This bar joins three pivots of a finger linkage and keeps two parallelograms in step; each hand frame has five, which makes 100 a year. Measured from the first pivot, the others lie at 22.5 and 55 mm on one line, and the bar swings in a 6 mm gap between steel-pinned plates, on bought flanged bushes with a 4.5 mm body 1.5 mm long and a flange 7.5 mm across and 0.5 mm thick, pressed in from both sides. At servo stall the end at 55 mm is pushed sideways with about 13 N, several times a second, in dry rooms without lubrication.

The pivot spacing sets how truly the finger turns about its knuckle, so all three seats are machined in one setting. That, and the thickness, speak for milling from 6061-T6 over cut sheet.

Thickness follows from the gap: 4.8 mm plus two 0.5 mm flanges makes 5.8, which leaves 0.2 mm of end play in 6. The flanges do the work of shims.

The bar is 7 mm wide with round ends. The worst bending is at the middle pivot: 13 N × 32.5 mm = 0.42 N m. The section there, less the 4.5 mm seat, has a modulus of about 29 mm³ before chamfers, so the stress stays under 20 MPa.

Seats are 4.5 mm right through, with a 0.3 mm lead-in on both faces so that the polymer bushes start straight. The outer edges have a 0.4 mm chamfer.

The part in FreeCAD (millimetres):

```python
"""Long bar."""

import FreeCAD as App
import Part
from FreeCAD import Vector

GROUND = 22.5
REMOTE = 32.5                                   # middle pivot to the end pivot
BAR_T = 4.8
BAR_R = 3.5
EDGE = 0.4
BUSH_D = 4.5
SEAT_LEAD = 0.3


def round_circles(circles):
    """The face inside a string laid anticlockwise round two equal circles (x, y, r) in a row along x."""
    (x0, y0, r), (x1, y1, _) = circles
    a, b = Vector(x0, y0 - r, 0), Vector(x1, y1 - r, 0)
    c, d = Vector(x1, y1 + r, 0), Vector(x0, y0 + r, 0)
    return Part.Face(Part.Wire([
        Part.LineSegment(a, b).toShape(),
        Part.Arc(b, Vector(x1 + r, y1, 0), c).toShape(),
        Part.LineSegment(c, d).toShape(),
        Part.Arc(d, Vector(x0 - r, y0, 0), a).toShape(),
    ]))


def bush_seats(*points):
    return [(x, y, BUSH_D) for x, y in points]


LONG_BAR = [(0, 0, BAR_R), (GROUND + REMOTE, 0, BAR_R)], bush_seats((0, 0), (GROUND, 0), (GROUND + REMOTE, 0)), BAR_T


def link(circles, holes, thickness):
    """The bar's edges are chamfered on the mill."""
    profile = round_circles(circles).translated(Vector(0, 0, -thickness / 2))
    part = profile.extrude(Vector(0, 0, thickness))
    rims = [e for e in part.Edges if abs(abs(e.CenterOfMass.z) - thickness / 2) < 0.001]
    part = part.makeChamfer(EDGE, rims)
    for x, y, d in holes:
        part = part.cut(Part.makeCylinder(d / 2, thickness + 2, Vector(x, y, -thickness / 2 - 1)))
    seats = [e for e in part.Edges
             if isinstance(e.Curve, Part.Circle) and abs(2 * e.Curve.Radius - BUSH_D) < 0.01]
    return part.makeChamfer(SEAT_LEAD, seats)


result = link(*LONG_BAR)
Part.show(result)
```
